This is the sprung plunger between a suction cup and its holder on a 300 kg sheet lifter. Heights are from the lower end of the holder's guide tube.

- **Guide:** bore 23 mm from 0 to 140. A neck of 16.5 mm bore reaches from 127 to 143, with a 3 mm washer on top. The guide is welded, so expect slight distortion.
- **Spring:** 22 mm outside, at least 16.4 mm inside. It sits between the plunger and the neck and is 75.5 mm long when parked.
- **Travel:** from the parked position 14.5 mm up, where a washer under the plunger meets the guide, and up to 28 mm down. There two M16 nuts, 29.6 mm high together, rest on the top washer.
- **Cup joint:** an M10 stud enters the lower end by 13.5 mm.

The pull is up to 736 N. It runs greased among oil and scale dust. We need 1,200 a year.

Two bores and a spring between them call for a stepped round bar, turned from C45 and zinc-plated.

The lower 66 mm is 22.5 mm across and runs in the 23 mm guide. The 0.5 mm of play allows for the guide's welding. Above it the stem is 16 mm, which passes both the spring and the 16.5 mm neck. The step between them is the spring's seat.

Parked, the lower end stands 14.5 mm below the guide, which is the upward travel. The step is then at 51.5 mm, and the neck is 75.5 mm above it, as the spring asks. At the lowest position 23.5 mm of the thick part is still in the guide.

At 236 mm overall, the top reaches 18 mm above the nuts at their highest setting. The lower end has a 16 mm deep hole for the M10 stud. A 2 mm chamfer at the top helps the nuts start. Strength is no issue: 736 N on an M16 thread is about 5 MPa.

The part in CadQuery (millimetres):

```python
"""Stem, upright. z = 0 is its own lower end, which when parked stands 14.5 mm below the guide tube's lower end."""

import cadquery as cq

EDGE = 0.5  # lead-in chamfer
GUIDE_D = 28
GUIDE_WALL = 2.5
GUIDE_BORE = GUIDE_D - 2 * GUIDE_WALL
STEM_L = 236
STEM_D = 16
STEM_STEP = 66
STEM_PLAY = 0.5
STEM_TAP = 16
BALL_M = 10


def chamfered(d, z0, z1, c=EDGE):
    """The outside of a plain round piece, with a lead-in at each end."""
    return [(d / 2 - c, z0), (d / 2, z0 + c), (d / 2, z1 - c), (d / 2 - c, z1)]


STEM_BODY = GUIDE_BORE - STEM_PLAY
STEM_OUTSIDE = [*chamfered(STEM_BODY, 0, STEM_STEP), (STEM_D / 2, STEM_STEP), *chamfered(STEM_D, 0, STEM_L, 2)[2:]]

stem = (
    cq.Workplane("XZ")
    .polyline([(0, 0), *STEM_OUTSIDE, (0, STEM_L)])
    .close()
    .revolve(360, (0, 0, 0), (0, 1, 0))
    .cut(cq.Workplane("XY").circle(BALL_M / 2).extrude(STEM_TAP))
)

result = stem
```
